- Playing surface of a three-string lute with a 570 mm scale, pressed by fingers and worn by steel strings, in sweat and humidity.
- Datum: glue face of the neck, at the front of the nut.
- The neck under it is 37 mm wide at the nut and 43 mm at its end, 433 mm away.
- Frets lie 570 x (1 - 2^(-n/12)) mm from the nut, for n = 1, 2, 3, 5, 7, 8, 10, 12, 13, 15, 17, 19, 20, 22, 24, within 0.3 mm.
- Fret wire: crown 2.6 x 1.2 mm, tang 0.5 x 1.6 mm, 0.8 mm across its barbs.
- Undersides of the strings: 7.5 mm above the datum at the nut, 10.6 mm at 574 mm from it. Clearance over the octave fret is to be 1.5 to 2.5 mm.
- Needed: 200 a year.

String height fixes the thickness. Over the octave fret the strings run 9.04 mm above the glue face. A 6 mm board with 1.2 mm crowns leaves 1.84 mm, inside the range.

Rosewood is hard enough for fingers and strings, and it is oiled rather than varnished. The board is routed flat to the neck's taper, with 5 mm corners at the body end.

Fifteen slots, 0.6 mm wide and 2 mm deep, run out at both edges, so a plain saw cuts them. The tang slips in with 0.05 mm on each side, while the barbs bite 0.1 mm into each wall. The slots are 0.4 mm deeper than the tang, so the crown seats first, and 4 mm of wood is left below.

The top 1.6 mm of the edge leans in by 30 degrees. Fret ends cut to the same angle lie flush and don't catch the hand.

The model, in FreeCAD:

```python
"""Fingerboard."""

import math

import FreeCAD as App
import Part
from FreeCAD import Vector

SCALE = 570
SEMITONES = (1, 2, 3, 5, 7, 8, 10, 12, 13, 15, 17, 19, 20, 22, 24)
FRET_BEVEL = 30
TANG_H = 1.6
FRET_SLOT_W = 0.6
FRET_SLOT_DEPTH = 2
NUT_W = 37
CORNER_R = 5
BOARD_T = 6
BOARD_L = 433
BOARD_END_W = 43


FRET_YS = [SCALE * (2 ** (-n / 12) - 1) for n in SEMITONES]


def board_outline():
    # angle between the long sides and the centre line
    flare = math.atan((BOARD_END_W - NUT_W) / 2 / BOARD_L)
    corner_x = BOARD_END_W / 2 - CORNER_R / math.tan((math.pi / 2 - flare) / 2)
    corner_y = CORNER_R - BOARD_L

    def corner_point(side, angle):
        return Vector(
            side * (corner_x + CORNER_R * math.cos(angle)),
            corner_y + CORNER_R * math.sin(angle),
            0,
        )

    angles = (-math.pi / 2, (flare - math.pi / 2) / 2, flare)
    right = [corner_point(1, a) for a in angles]
    left = [corner_point(-1, a) for a in reversed(angles)]
    nut_right = Vector(NUT_W / 2, 0, 0)
    nut_left = Vector(-NUT_W / 2, 0, 0)
    curves = [
        Part.LineSegment(left[2], right[0]),
        Part.Arc(*right),
        Part.LineSegment(right[2], nut_right),
        Part.LineSegment(nut_right, nut_left),
        Part.LineSegment(nut_left, left[0]),
        Part.Arc(*left),
    ]
    return Part.Face(Part.Wire([c.toShape() for c in curves]))


base = board_outline().extrude(Vector(0, 0, BOARD_T))

# bevel the top edges, except at the nut
bevel_edges = [
    e
    for e in base.Edges
    if e.CenterOfMass.z > BOARD_T - 0.01 and e.CenterOfMass.y < -1
]
bevel_w = TANG_H * math.tan(math.radians(FRET_BEVEL))
board = base.makeChamfer(TANG_H, bevel_w, bevel_edges)

fret_slots = [
    Part.makeBox(
        BOARD_END_W,
        FRET_SLOT_W,
        FRET_SLOT_DEPTH,
        Vector(-BOARD_END_W / 2, y - FRET_SLOT_W / 2, BOARD_T - FRET_SLOT_DEPTH),
    )
    for y in FRET_YS
]

result = board.cut(fret_slots)
Part.show(result)
```
